- Rear support of a dining chair, on the left seen from the front: leg below the seat, side of the back above.
- Datum: floor, midway between the rear feet. The leg's axis starts 168 mm out and leans 0.8° inward and 1.3° forward.
- Rungs with 13.9 mm round ends: two from the other post, 86 and 271 mm up, ending 168 mm out; two from the front leg, 104 and 290 mm up, 8° outward of straight ahead, ending 4 mm past the axis.
- Side seat rail: 412 mm up, shoulder 22 mm ahead of the axis, tenon 34 × 14 × 32 mm.
- Rear seat rail: 409 mm up, shoulder 141 mm out, tenon 26 × 12 × 23 mm, centred 6 mm behind the axis.
- Back rail: 567 mm up, shoulder 145 mm out, tenon 21 × 17 × 21 mm, centred 0.6 mm behind the datum.
- Crest: 979 mm up, shoulder 171 mm out, tenon 31 × 12 × 18 mm, narrowing to 13, centred 16 mm behind the datum.
- The back leans 3°, hollow to 900 mm radius.
- Load: 225 N rearward at 1,050 mm.
- Heated rooms; 120 a year.

Bending peaks at the seat, so the post is one piece of walnut from the floor to the crest, with its grain along it. Just above the seat it is 36 mm wide and 35 mm thick: 225 N × 0.6 m = 135 Nm gives about 20 MPa, against about 100. The leg is weaker at its neck, 23 mm thick and 347 mm up: if the rear foot took the whole push and the rungs none of it, 225 N × 0.347 m = 78 Nm would give about 66 MPa there.

The back swings up to about 70 mm outside the leg's axis, which is too far off balance for a lathe. The post is routed from both faces instead, and ball cutters round the leg.

Where the seat rails enter, the wood is left square, about 40 × 42 mm, to give their shoulders flat faces and leave wood behind the mortises. The leg swells to about 40 mm at the rungs. Their sockets differ in height by 18 and 19 mm, which leaves 4 to 5 mm between 14 mm bores.

The outer edge carries 5.5 mm pearls in a 3 mm rebate, just below the face. At the top, the mortise narrows with the crest's tenon and leaves walls of about 4 mm.

The model, in FreeCAD:

```python
"""Left post, in the frame of the back: x to the right seen from the front, y up the leaning back, z toward the sitter.

The origin is 450 mm above the floor and 9 mm ahead of the brief's datum.
"""

from math import copysign, cos, hypot, radians, sin, sqrt, tan
import FreeCAD as App
import Part
from FreeCAD import Vector

REAR_FOOT_X, SPAN = 168, 363  # rear foot from the centre line; foot to foot along a side
FLARE, SPLAY, RAKE = 8, 1, 1.2  # degrees: side in plan, side leaning in, legs leaning toward each other
SOLE = 6  # radius on which each foot stands
LOW_REAR_Z = 86
LOW_SIDE_Z = 104
HIGH_REAR_Z = 271
HIGH_SIDE_Z = 290
SEAT_RAIL_Z, SIDE_RAIL_Z, REAR_SETBACK = 409, 412, 2  # seat rails, and the rear one behind the legs' axes
END_PLAY = 0.2  # glue lines
SOCKET, SPIGOT, PAST = 14, 27, 4  # round tenons: diameter, length, reach past the leg's axis
POST_TENON = (34, 14, 32)  # flat tenon of the side seat rail: width, thickness, length
REAR_TENON = (26, 12, 23)
TENON_OUT = 4
POST_SEAT, LEG_SEAT = 22, 20  # flats for their shoulders, from the legs' axes
CREST_TENON, CREST_TIP = (31, 12, 18), 13  # its top slopes with the hoop, down to this width
RAIL_TENON = (21, 17, 21)
HEAD = 42
REAR_LEG = [
    (SOLE, 0), (7, 1), (7, 10), (9, 13, -3.5), (16, 42, 18), (17, 48, -3.2),  # peg and ball; round coves
    (20, 52, 5), (20, 136), (18, 139, 3.5), (14, 142), (12, 147, -7),  # drum
    (12, 155), (18.5, 250), (20.5, 305, 800), (20.5, 323), (13, 343, 28), (13, 351, -6)]  # baluster and neck
POMMEL = [REAR_LEG[-1][:2], (36, 380)]  # where the round leg meets the square of the post
BACK_ORIGIN, LEAN, HOLLOW = (0, -9, 450), 3, 900  # it leans back, and is hollow in plan to this radius
HOOP_THICK = 35
HOOP_TAPER = 0.5
POST_X, POST_FOOT, JOINT_X = (145, 181), -115, 171
SQUARE_X, SQUARE_Y, COVE = 141, -20, 8  # where the seat rails enter, the post is left full: inner face, top, and the cove above
HOOP_INNER = [90, (POST_X[0], 0), (POST_X[0], 140), (179, 326), (198, 433), (156, 527)]
HOOP_OUTER = [94, (POST_X[1], 0), (179, 176), (210, 340), (226, 428), (176, 547)]
PEARL, PEARL_INSET, REBATE, REBATE_DEPTH = 5.5, 3, 8, 3
HOOP_COUNT = 178
LINE, LINE_DEPTH, LINE_INSET = 1.5, 1, 3.5  # the line scratched along the plain edges
SIDE_RAIL_THICK = 36


def shift(x, y, z):
    return App.Placement(Vector(x, y, z), App.Rotation())


def turn(axis, angle):
    return App.Placement(Vector(0, 0, 0), App.Rotation(Vector(*axis), angle))


def frame(origin, x_axis, normal):
    x_axis, normal = Vector(*x_axis), Vector(*normal)
    return App.Placement(Vector(*origin), App.Rotation(x_axis, normal.cross(x_axis), normal, "ZXY"))


def placed(shape, place):
    shape.Placement = place
    return shape


LIFT = SOLE * sin(radians(hypot(SPLAY, RAKE)))
SIDE_FRAME = shift(REAR_FOOT_X, 0, LIFT) * turn((0, 0, 1), FLARE) * turn((0, 1, 0), -SPLAY)


def along(height, rear=PAST, front=PAST):
    """Place and length of a member of a side frame, which ends so far past the legs' axes: z runs forward along it, x outward."""
    middle = SIDE_FRAME.multVec(Vector(0, (rear - SPAN - front) / 2, height))
    flare = radians(FLARE)
    forward, outward = (sin(flare), -cos(flare), 0), (cos(flare), sin(flare), 0)
    length = round(SPAN - 2 * height * tan(radians(RAKE)) + rear + front)
    return frame(middle, outward, forward), length


def across(leg, height, length=None):
    """Place and length of a member from side to side: z runs to the right along it, x to the rear."""
    x, y, z = leg.multVec(Vector(0, 0, height))
    return frame((0, y, z), (0, 1, 0), (1, 0, 0)), length or round(2 * (x + PAST))


def socket(member, end):
    """The floor of the socket for one end (1 or -1) of a member, in the frame of the back."""
    place, length = member
    floor = shift(0, 0, -length / 2 - END_PLAY)
    return BACK.inverse() * place * turn((1, 0, 0), 90 + 90 * end) * floor


def shoulder(member, end, out=TENON_OUT):
    """The shoulder at one end (1 or -1) of a seat rail, in the frame of the back."""
    place, length = member
    joint = frame((out, 0, end * length / 2), (0, 1, 0), (0, 0, end))
    return BACK.inverse() * place * joint


BACK = frame(BACK_ORIGIN, (1, 0, 0), (0, -cos(radians(LEAN)), sin(radians(LEAN))))
REAR_AT = SIDE_FRAME * turn((1, 0, 0), RAKE)
POST_LEG = BACK.inverse() * REAR_AT
LOW_SIDE, HIGH_SIDE = along(LOW_SIDE_Z), along(HIGH_SIDE_Z)
SIDE_RAIL = along(SIDE_RAIL_Z, -POST_SEAT, -LEG_SEAT)
REAR_RAIL = across(shift(0, REAR_SETBACK, 0) * REAR_AT, SEAT_RAIL_Z, length=2 * SQUARE_X)
HIGH_REAR = across(REAR_AT, HIGH_REAR_Z)
LOW_REAR = across(REAR_AT, LOW_REAR_Z, length=HIGH_REAR[1])
CREST_JOINT = frame((JOINT_X, 530, 2.5), (0, 1, 0), (1, 0, 0))
RAIL_JOINT = frame((POST_X[0], 117.5, -3.5), (0, 1, 0), (1, 0, 0))
POST_SIDE, POST_REAR = shoulder(SIDE_RAIL, -1, out=0), shoulder(REAR_RAIL, 1)
POST_SOCKETS = [socket(member, -1) for member in (LOW_SIDE, HIGH_SIDE)]
POST_SOCKETS += [socket(member, 1) for member in (LOW_REAR, HIGH_REAR)]


def slot(width, thick, x=0, z=0):
    """A round-ended outline, so wide over its ends."""
    r = thick / 2
    a, b = x - width / 2 + r, x + width / 2 - r
    return Part.Wire([
        Part.LineSegment(Vector(a, r, z), Vector(b, r, z)).toShape(),
        Part.Arc(Vector(b, r, z), Vector(b + r, 0, z), Vector(b, -r, z)).toShape(),
        Part.LineSegment(Vector(b, -r, z), Vector(a, -r, z)).toShape(),
        Part.Arc(Vector(a, -r, z), Vector(a - r, 0, z), Vector(a, r, z)).toShape()])


def mortise(joint, size):
    """A round-ended mortise, from the shoulder of its tenon."""
    width, thick, length = size
    return placed(Part.Face(slot(width, thick)).extrude(Vector(0, 0, length + END_PLAY)), joint)


def crest_mortise():
    """It fills the tip of the post: level below, sloping above."""
    width, thick, length = CREST_TENON
    tip = slot(CREST_TIP, thick, (CREST_TIP - width) / 2, length + END_PLAY)
    return placed(Part.makeLoft([slot(width, thick), tip], True, True), CREST_JOINT)


def revolved(outline):
    """A solid turned about the leg's axis, from an outline in its xz plane."""
    return placed(Part.Face(outline).revolve(Vector(0, 0, 0), Vector(0, 0, 1), 360), POST_LEG)


def turning(points):
    """A turned leg, from its half section."""
    edges = []
    for before, (x, y, *radius) in zip(points, points[1:]):
        start, end = Vector(before[0], 0, before[1]), Vector(x, 0, y)
        if radius:
            half = (end - start) * 0.5
            r = abs(radius[0])
            rise = copysign(r - sqrt(r**2 - half.Length**2), radius[0])
            middle = start + half + Vector(half.z, 0, -half.x) * (rise / half.Length)
            edges.append(Part.Arc(start, middle, end).toShape())
        else:
            edges.append(Part.LineSegment(start, end).toShape())
    (foot, bottom), (neck, top) = points[0][:2], points[-1][:2]
    edges += Part.makePolygon([
        Vector(neck, 0, top), Vector(0, 0, top), Vector(0, 0, bottom), Vector(foot, 0, bottom)]).Edges
    return revolved(Part.Wire(edges))


def curve(way, *points):
    """Edges through the points, each tangent to the one before: lines where they run straight on, or else arcs."""
    edges = []
    for start, end in zip(points, points[1:]):
        start, end = Vector(*start), Vector(*end)
        chord = end - start
        if way.getAngle(chord) < 1e-4:
            edge = Part.LineSegment(start, end).toShape()
        else:
            # the middle of the arc lies halfway between the tangent and the chord
            toward = way + chord * (1 / chord.Length)
            middle = start + toward * (chord.Length / toward.dot(toward))
            edge = Part.Arc(start, middle, end).toShape()
        edges.append(edge)
        way = edge.tangentAt(edge.LastParameter)
    return edges


def arch(run):
    """A run continued over the crown and down the left side."""
    heading, *points = run
    way = Vector(cos(radians(heading)), sin(radians(heading)), 0)
    return curve(way, *points, *[(-x, y) for x, y in points[::-1]])


def first_way(edges):
    return edges[0].tangentAt(edges[0].FirstParameter)


def points_beside(edges, left):
    """The ends of the edges, moved this far to the left."""
    def aside(edge, end):
        way = edge.tangentAt(end)
        return edge.valueAt(end) + Vector(-way.y, way.x, 0) * left

    return [aside(edges[0], edges[0].FirstParameter), *[aside(edge, edge.LastParameter) for edge in edges]]


def beside(edges, left):
    """The curve that runs this far to the left of another."""
    return curve(first_way(edges), *points_beside(edges, left))


def prism(outline):
    """An outline carried through the whole thickness of the back."""
    return Part.Face(Part.Wire(outline)).extrude(Vector(0, 0, 100)).translated(Vector(0, 0, -50))


def band(edges, half_width):
    """A strip along a curve, with round ends."""
    right, left = points_beside(edges, -half_width), points_beside(edges, half_width)
    return prism(curve(first_way(edges), *right, *left[::-1], right[0]))


def sag(x):
    """Height of the hollow face of the back."""
    return HOLLOW - sqrt(HOLLOW**2 - x**2)


def hollow(depth, foot=-250):
    """All that lies in front of the back's face, or less than this depth behind it."""
    return placed(Part.makeCylinder(HOLLOW + depth, 1000), shift(0, foot, HOLLOW) * turn((1, 0, 0), -90))


def pearl_row(edges, count):
    """Evenly spaced places along an edge that has the wood on its left."""
    row = beside(edges, PEARL_INSET)
    pitch = sum(edge.Length for edge in row) / count
    places, distance = [], pitch / 2
    for edge in row:
        while distance < edge.Length:
            places.append(edge.valueAt(edge.getParameterByLength(distance)))
            distance += pitch
        distance -= edge.Length
    return places


def pearls(places):
    return [
        placed(Part.makeSphere(PEARL / 2), shift(p.x, p.y, sag(p.x) - REBATE_DEPTH) * turn((0, 0, 1), 90))
        for p in places]


HOOP_EDGE, HOOP_LINE = arch(HOOP_OUTER), beside(arch(HOOP_INNER), -LINE_INSET)
HOOP_PEARLS = pearl_row(HOOP_EDGE, HOOP_COUNT)
POST_PEARLS = [p for p in HOOP_PEARLS if p.x > JOINT_X]


def hoop_outline():
    """The balloon of the back, from the right foot up and over the crown."""
    inner = arch(HOOP_INNER)[:len(HOOP_INNER) - 1]
    outer = HOOP_EDGE[:len(HOOP_OUTER) - 1]
    crown = Part.LineSegment(
        inner[-1].valueAt(inner[-1].LastParameter), outer[-1].valueAt(outer[-1].LastParameter)).toShape()
    foot = Part.makePolygon([
        Vector(POST_X[1], 0, 0), Vector(POST_X[1], POST_FOOT, 0),
        Vector(SQUARE_X, POST_FOOT, 0), Vector(SQUARE_X, SQUARE_Y, 0)]).Edges
    neck = curve(Vector(0, -1, 0), (POST_X[0], 0), (POST_X[0], SQUARE_Y + COVE), (SQUARE_X, SQUARE_Y))
    return [*inner, crown, *outer[::-1], *foot, *neck[::-1]]


def hoop():
    """The right post of the back: hollow in front, with a rebate for the pearls and a scratched line."""
    crest = Part.makeBox(400, 150, 120, Vector(JOINT_X - 400, 530 + 40 - 75, -60))
    front = hollow(0, SQUARE_Y)
    rim = min(front.Edges, key=lambda edge: edge.CenterOfMass.y)
    part = prism(hoop_outline()).removeSplitter()
    part = part.cut(crest)  # parted at the upright joint
    part = part.common(hollow(HOOP_THICK).rotated(Vector(0, 0, 0), Vector(1, 0, 0), HOOP_TAPER))
    part = part.cut(front.makeFillet(COVE, [rim]))  # it runs out in a cove at the seat
    for path, half_width, depth in ((HOOP_EDGE, REBATE, REBATE_DEPTH), (HOOP_LINE, LINE / 2, LINE_DEPTH)):
        part = part.cut(band(path, half_width).common(hollow(depth)))
    return part


def make_right_post():
    # the front of the square faces the side rail
    width, height = 3 * SIDE_RAIL_THICK, 2 * HEAD
    part = hoop().cut(placed(Part.makeBox(width, height, HEAD), POST_SIDE * shift(-width / 2, -height / 2, -HEAD)))
    (_, neck), (radius, square) = POMMEL
    outline = [(0, 0), (2 * radius, 0), (2 * radius, square), *POMMEL[::-1], (0, neck), (0, 0)]
    pommel = revolved(Part.makePolygon([Vector(x, 0, y) for x, y in outline]))
    part = part.cut(pommel).fuse(turning(REAR_LEG))
    for floor in POST_SOCKETS:
        part = part.cut(placed(Part.makeCylinder(SOCKET / 2, SPIGOT + 3), floor))
    for joint, size in ((POST_SIDE, POST_TENON), (POST_REAR, REAR_TENON), (RAIL_JOINT, RAIL_TENON)):
        part = part.cut(mortise(joint, size))
    return part.cut(crest_mortise()).multiFuse(pearls(POST_PEARLS))


result = make_right_post().mirror(Vector(0, 0, 0), Vector(1, 0, 0))
Part.show(result)
```
